A DN100 coolant hose needs an end that fits a 4 inch sanitary clamp joint. Taking the gasket face as datum, the joint fixes a lip 118.9 mm across with a 2.85 mm rim and a 20 degree back, a gasket groove on a 110.3 mm circle, 1.6 mm deep with a 2.3 mm radius, and a tube 101.6 mm outside and 97.4 mm inside. The clamp's jaws reach 15 mm back. The hose ends in a flat stainless ring with a 103 mm bore and 121 mm outside, at most 45 mm from the datum, and the two must be joined for good, concentric and without a wetted crevice at the joint's root. Water-glycol flows through at 10 bar, and the hose pulls with 9.5 kN. We build 300 a year.

The 101.6 mm tube is smaller than the hose's 103 mm bore and would slip inside. I therefore thicken the hose end to a step 108 mm across. A cone at 30 degrees to the axis runs from the step down to a 101 mm nose. It seats on the edge of the hose's bore, which centres the part, and leaves an open bevel that a weld can fill right through.

The step's shoulder ends 22 mm behind the gasket face, clear of the clamp's 15 mm. The hose's end lies at 36 mm.

The tube wall is 2.1 mm, so the pull gives 9,500 / (π × 99.5 × 2.1) = 14 MPa. Bending peaks where the lip meets the tube, and a 2.4 mm radius eases that corner. At least 2.5 mm of metal remains under the groove.

The part is 316, turned from hollow bar in one piece, which saves a wetted weld between lip and step. A ball-ended mill cuts the groove, and the surface is polished.

CAD program (CadQuery, mm):

```python
"""Ferrule. Heights count up from the hose's end; the gasket face, the brief's datum, is at ferrule_h."""

import cadquery as cq
from math import radians, tan

core_bore = 103
lip_d = 118.9
lip_t = 2.85
lip_angle = 20
tube_d = 101.6
ferrule_bore = 97.4
ferrule_h = 36
neck_round = 2.4
groove_circle = 110.3
groove_r = 2.3
groove_depth = 1.6
step_d = 108
step_h = 14
step_round = 4
nose_d = 101  # the cone of the weld bevel runs on into the hose's bore and centres the ferrule
bevel_angle = 30
lip_break = 0.3
nose_z, bevel_z = ((d - core_bore) / 2 / tan(radians(bevel_angle)) for d in (nose_d, step_d))
shoulder_z = step_h - (step_d - tube_d) / 2
rim_z = ferrule_h - lip_t
neck_z = rim_z - (lip_d - tube_d) / 2 * tan(radians(lip_angle))


def half_section(*points):
    """The outline to revolve, from (diameter, height) points."""
    return cq.Sketch().polygon([(d / 2, z) for d, z in points + points[:1]])


def corner(d, z):
    """Selects the vertex of a half section at this diameter and height."""
    return cq.selectors.NearestToPointSelector((d / 2, z, 0))


half = (
    half_section((ferrule_bore, nose_z), (nose_d, nose_z), (step_d, bevel_z), (step_d, shoulder_z), (tube_d, step_h),
                 (tube_d, neck_z), (lip_d, rim_z), (lip_d, ferrule_h), (ferrule_bore, ferrule_h))
    .vertices(corner(step_d, shoulder_z)).fillet(step_round).reset()
    .vertices(corner(tube_d, neck_z)).fillet(neck_round).reset()
    .vertices(corner(lip_d, rim_z) + corner(lip_d, ferrule_h) + corner(ferrule_bore, nose_z))
    .chamfer(lip_break).reset()
    .push([(groove_circle / 2, ferrule_h - groove_depth + groove_r)])
    .circle(groove_r, mode="s").reset()
)

ferrule = cq.Workplane("XZ").placeSketch(half).revolve(360, (0, 0, 0), (0, 1, 0))

result = ferrule
```
